Front half of a hand-fitted surge protection plug, 100,000 a year: it must be V-0, finger-safe at 65 °C, stand a 25 N pull, and be 6.2 mm wide with its 0.8 mm cover. From the 16.2 mm card's middle at the base's seat (x right, y up, mm), the base's well spans x -10 to 10.7 there and -19.6 to 11.2 at its rim, y 19.3, with a ledge at y 6.5 and a groove to x 12; a 5 x 7.6 gas tube lies mid-width at (2.3, 13.8), a 2 mm light beam at (-15.8, 15.7), a coding key at (-16.1, 9.1) and a latch lever rocks 6° about (-19.7, 28.5). Two 3.9 mm wide sliders at y 28.25 and 38.75 are driven 4 mm left from x 1.6 by 11 mm, 1.7 N springs, and push a flag whose vane at y 49 must show on top and whose shutter, with its foot at y 13.5, must block the beam.

This half has to guide moving parts and still stay thin, so it is injection moulded in PA6 V0, with mostly 0.8 mm walls and 0.5° of draft. Its rooms open to the back, and so does the flag's window in the top edge, so the mould needs no slide.

The tongue keeps 0.1 mm from the well's sides at the back. Shoulders at y 19.3 land on the rim while the tongue's end is still 0.1 mm above the seat.

Two 0.8 mm side walls leave 4.6 mm between them, too little for the 5 mm tube. A cradle thins the front to 0.55 mm there.

Each slider runs in a 4.1 mm channel, where a rib stops its heel after 4 mm. The springs bear on the right wall. The beam passes a 4 mm hole with 1 mm to spare all round, and seven ribs on the right edge give fingers a hold for the 25 N pull.

The model, in FreeCAD:

```python
"""Plug shell.

The brief's datum, the card's middle at the base's seat, is at x -4.3, y 46.5 here. Z runs from the cover's back face to the front.
"""

import math

import FreeCAD as App
import Part
from FreeCAD import Vector

WIDTH = 6.2
SKIN = 0.8
RIM = 0.8
DRAFT = 0.5
MID, INNER = WIDTH / 2, WIDTH - SKIN
EDGE_R = 0.2
PLUG_LEDGE = 4.1
POST_D, PEG_D = 3, 1.3
SHOULDER, SEAT, KEY_SEAT, PLUG_LEFT, PLUG_RIGHT, GUIDE_X = 65.8, 46.5, 53, -24.6, 9.1, 7.5
KEY_X = -20.4
KEY_T = 1.25
KEY_GAP = 0.1
LUG_AT = 1.5
KEY_TOP = KEY_SEAT + 2 * KEY_T + KEY_GAP
LIGHT = (-20.1, 62.2)
LIGHT_D = 4
WINDOW, WINDOW_TOP = (-22.6, -19.6, 95, 99), 4.7  # status window
GRIP_Y, GRIP_PITCH, GRIP_RIBS = 76.5, 2.5, 7
SLOT_PAIRS = [(-1.1, 80), (-1.1, 90.5)]
PIVOT = (-24, 75)
WEB_T = 1
ANCHOR_X, ANCHOR_T, ANCHOR_LOW, ANCHOR_HIGH, PAD_STOP = -22.2, 1.2, 72.5, 81.3, -23.1
PLUG_POSTS = [(5.1, 52), (-12.9, 52), (-23.1, 69.2), (-25.2, 93.2)]
BOARD_Z = 1.7
BOARD_T = 1
DECK = BOARD_Z + BOARD_T
CARD_X = -4.3
CARD_W = 16.2
TUBE_D = 5
LINE_TUBE = (-2, 60.3)
LINE_TUBE_L = 7.6
FLAG_Y, TRIP, COCK = 80, 4, 0.5
CHANNELS = [FLAG_Y + 5.25, FLAG_Y - 5.25]
DIODES = [(-8.4, FLAG_Y + s * 11.7) for s in (1, -1)]
NOSE_X = -13.2
HEEL_X = -2.7
HEEL_L = 1.4
SLIDER_W = 3.9
SLIDER_TOP = 4.6
STEM_W = 1.2
SPRING_Z = (DECK + INNER) / 2
FLAG_SEAT, FLAG_FOOT, FLAG_TOP, SPRING_PLAY = -20.2, 60, 95.9, 0.2
TRIP_D = 2.4
FLAG_D = 1.6
PLUG_EDGE = [
    (-23.8, KEY_TOP), (-17, KEY_TOP, 0.2), (-17, KEY_SEAT + 0.1), (-14.3, KEY_SEAT + 0.1, 1.1), (-14.2, SEAT + 0.1, 0.9),
    (6.3, SEAT + 0.1, 0.9), (6.8, SHOULDER, 0.9), (PLUG_RIGHT, SHOULDER), (PLUG_RIGHT, 95.2, 0.6), (10.4, 96, 0.5),
    (10.4, 97.7, 0.5), (8.9, 97.7, 0.4), (8.9, 96, 0.2), (2.7, 96.5, 0.2), (2.9, 97.7, 0.4), (0.4, 100, 0.8), 100,
    (-26.9, 96.2, 1.5), (-26.9, 91.6, 2.5), (PLUG_LEFT, 89.3), (PLUG_LEFT, SHOULDER), (-23.8, SHOULDER)]
PLUG_ROOM = [
    (-23, KEY_TOP + RIM), (-16.2, KEY_TOP + RIM), (-16.2, 53.9), (-13.4, 53.9), (-13.4, 47.4), (5.5, 47.4), (6, SHOULDER + RIM),
    (PLUG_RIGHT - RIM, SHOULDER + RIM), (PLUG_RIGHT - RIM, 95.2), (1.9, 95.7), (1.9, 97.4), (0.1, 99.2), 99, (-26.1, 95.6, 0.7),
    (-26.1, 92.2), (-24.4, 90.4), (PAD_STOP + RIM, 90.4), (PAD_STOP + RIM, 82.2), (FLAG_SEAT, 82.2), (FLAG_SEAT, 71.7), (-23.8, 71.7),
    (-23.8, SHOULDER + RIM), (-23, SHOULDER + RIM)]


def nearest(side, p):
    """The point of a side (start, end, arc radius or 0) nearest to p, and the unit vector from there into the outline."""
    start, end, radius = side
    along = end - start
    normal = Vector(-along.y, along.x, 0).normalize()
    if not radius:
        return p - normal * (p - start).dot(normal), normal
    centre = (start + end) * 0.5 + normal * math.sqrt(radius ** 2 - (along.Length / 2) ** 2)
    normal = (centre - p).normalize()
    return centre - normal * radius, normal


def meet(before, after, depth):
    """The point at this depth inside of two neighbouring sides."""
    p = after[0]
    for _ in range(6):  # an arc is taken as its tangent, which closes in on the point
        (f, m), (g, n) = nearest(before, p), nearest(after, p)
        h, k = f.dot(m) + depth, g.dot(n) + depth
        det = m.x * n.y - m.y * n.x
        p = Vector((h * n.y - k * m.y) / det, (k * m.x - h * n.x) / det, 0)
    return p


def outline(points, z, inset=0):
    """A wire through corners (x, y) or (x, y, fillet), counterclockwise, with all sides moved in by the inset.
    A lone number makes that side an arc of this radius."""
    corners = [p for p in points if isinstance(p, tuple)]
    sides = []
    start, radius = points[0], 0
    for point in (*points[1:], points[0]):
        if isinstance(point, tuple):
            sides.append((Vector(start[0], start[1], 0), Vector(point[0], point[1], 0), radius))
            start, radius = point, 0
        else:
            radius = point

    bends = []
    for i, corner in enumerate(corners):
        before, after = sides[i - 1], sides[i]
        r = corner[2] if len(corner) == 3 else 0
        m, n = nearest(before, after[0])[1], nearest(after, after[0])[1]
        convex = m.x * n.y - m.y * n.x > 0
        depth = (r if convex else -r) if r else inset
        centre = meet(before, after, depth)
        m, n = nearest(before, centre)[1], nearest(after, centre)[1]
        reach = depth - inset
        bends.append((r, centre - m * reach, centre - (m + n).normalize() * reach, centre - n * reach))

    edges = []
    for i, (r, first, middle, last) in enumerate(bends):
        if r:
            edges.append(Part.Arc(first, middle, last).toShape())
        following = bends[(i + 1) % len(bends)][1]
        if sides[i][2]:
            foot, normal = nearest(sides[i], (last + following) * 0.5)
            edges.append(Part.Arc(last, foot + normal * inset, following).toShape())
        else:
            edges.append(Part.LineSegment(last, following).toShape())
    return Part.Wire(edges).translated(Vector(0, 0, z))


def rect(x0, x1, y0, y1, r=0, at=(0, 0)):
    """The corners of a rectangle with corner radius r."""
    x, y = at
    return [(x + x0, y + y0, r), (x + x1, y + y0, r), (x + x1, y + y1, r), (x + x0, y + y1, r)]


def prism(points, start, end):
    """Extrudes an outline from one Z to another."""
    return Part.Face(outline(points, start)).extrude(Vector(0, 0, end - start))


def drafted(points, start, end, draft=DRAFT):
    """A prism that narrows on the way, or widens if the draft is negative."""
    inset = (end - start) * math.tan(math.radians(draft))
    return Part.makeLoft([outline(points, start), outline(points, end, inset)], True, True)


def blocks(x0, x1, y0, y1, start, end, at=((0, 0),)):
    """A box from one Z to another, at each of the places."""
    return [Part.makeBox(x1 - x0, y1 - y0, end - start, Vector(x + x0, y + y0, start)) for x, y in at]


def discs(d, at, start, end):
    return [Part.makeCylinder(d / 2, end - start, Vector(x, y, start)) for x, y in at]


def tube_relief(place, length):
    """A gas tube is thicker than the room between the side walls, and lies in a cradle in each"""
    tube = Part.makeCylinder(TUBE_D / 2 + 0.05, length + 0.6)
    tube.Placement = App.Placement(Vector(place[0] - length / 2 - 0.3, place[1], MID), App.Rotation(Vector(0, 1, 0), 90))
    return tube


def blank(edge):
    """The solid outside of a housing, from its open back to its rounded front."""
    body = drafted(edge, SKIN, WIDTH)
    return body.makeFillet(EDGE_R, [e for e in body.Edges if e.CenterOfMass.z > WIDTH - 0.01])


def grip_ribs():
    ribs = []
    for n in range(GRIP_RIBS):
        y = GRIP_Y + n * GRIP_PITCH
        rib = [(PLUG_RIGHT - 0.2, y - 0.7), (PLUG_RIGHT + 0.45, y, 0.25), (PLUG_RIGHT - 0.2, y + 0.7)]
        ribs.append(drafted(rib, SKIN, INNER))
    return ribs


def plug_outside():
    guide = drafted(rect(5.8, GUIDE_X, 48, SHOULDER + 0.4), SKIN + 0.15, INNER - 0.15)  # guide rib
    return blank(PLUG_EDGE).fuse(grip_ribs() + [guide]).removeSplitter()


right, channels, pivot = PLUG_RIGHT - RIM, [(0, y) for y in CHANNELS], (ANCHOR_X, PIVOT[1])
run, back, web = SLIDER_W / 2 + 0.1, HEEL_X + COCK, WEB_T / 2 + 0.15
bore, nest = TRIP_D / 2 + SPRING_PLAY, FLAG_D / 2 + SPRING_PLAY
half = POST_D / 2

shell = plug_outside()
posts = [drafted(rect(-half, half, -half, half, 0.5, place), SKIN, INNER, -DRAFT) for place in PLUG_POSTS]
shell = shell.cut(drafted(PLUG_ROOM, SKIN, INNER).cut(posts))
shell = shell.cut(discs(PEG_D, PLUG_POSTS, SKIN, 3.5))
shell = shell.cut(drafted(rect(*WINDOW), SKIN, WINDOW_TOP))

# Recess for the lever's pad, pocket for its anchor, key notch and card slot
shell = shell.cut([
    drafted(rect(-26, PAD_STOP, 73.5, 89.7), SKIN, INNER),
    drafted(rect(-2, 0, -web, web, at=pivot), SKIN, INNER),
    drafted(rect(ANCHOR_X - 0.1, ANCHOR_X + ANCHOR_T + 0.1, ANCHOR_LOW - 0.1, ANCHOR_HIGH + 0.1), SKIN, INNER)])
shell = shell.cut(drafted(rect(-0.65, 0.65, -2, 2, at=(KEY_X, KEY_TOP)), SKIN, INNER))
shell = shell.cut(blocks(-CARD_W / 2 - 0.1, CARD_W / 2 + 0.1, -2, 2, SKIN, DECK, [(CARD_X, SEAT)]))

# Channels and stops for the sliders and the flag, and ledges for the cover's hooks
walls = (blocks(NOSE_X, back + SKIN, -run - SKIN, run + SKIN, DECK, INNER, channels)
         + blocks(HEEL_X, right + 0.2, -bore - SKIN, bore + SKIN, DECK, INNER, channels))
walls = walls[0].multiFuse(walls[1:]).cut(
    blocks(NOSE_X, back, -run, run, DECK, INNER, channels)
    + blocks(NOSE_X, right + 1, -bore, bore, DECK, INNER, channels))
shell = shell.fuse(walls.Solids).removeSplitter()
shell = shell.fuse(blocks(NOSE_X, HEEL_X - HEEL_L - TRIP, -0.4, 0.4, SLIDER_TOP + 0.15, INNER, channels))
shell = shell.fuse(blocks(FLAG_SEAT - 0.2, NOSE_X - STEM_W - TRIP, 0, SKIN, DECK, INNER,
                          [(0, FLAG_Y + nest), (0, FLAG_Y - nest - SKIN)])).removeSplitter()

# A rail under the shutter and one over the vane keep the flag square when one slider alone pushes it
shell = shell.fuse(blocks(-23.2, NOSE_X, FLAG_FOOT - 0.1 - SKIN, FLAG_FOOT - 0.1, SPRING_Z, INNER))
shell = shell.fuse(prism([(-25, FLAG_TOP + 0.1), (-18.3, FLAG_TOP + 0.1), (-18.3, 97.7), (-25, 96.3)],
                         WINDOW_TOP, INNER)).removeSplitter()

shell = shell.cut([prism(rect(-4, 4, -3.5, 3.5, 0.5, place), INNER, INNER + 0.2) for place in DIODES])  # room over the diodes
shell = shell.fuse(blocks(-2.3, 2.3, -0.7, 0.7, PLUG_LEDGE - 0.7, INNER, SLOT_PAIRS)).removeSplitter()
shell = shell.cut(blocks(-2.3, 2.3, 0.35, 1.8, PLUG_LEDGE, WIDTH, SLOT_PAIRS)
                  + blocks(-2.3, 2.3, -1.8, -0.35, PLUG_LEDGE, WIDTH, SLOT_PAIRS))
shell = shell.cut(discs(LIGHT_D, [LIGHT], INNER, WIDTH)
                  + blocks(-0.6, 0.6, -0.5, 0.5, INNER, WIDTH, [(KEY_X, KEY_TOP + LUG_AT)]))
shell = shell.cut(tube_relief(LINE_TUBE, LINE_TUBE_L))

result = shell.removeSplitter()
Part.show(result)
```
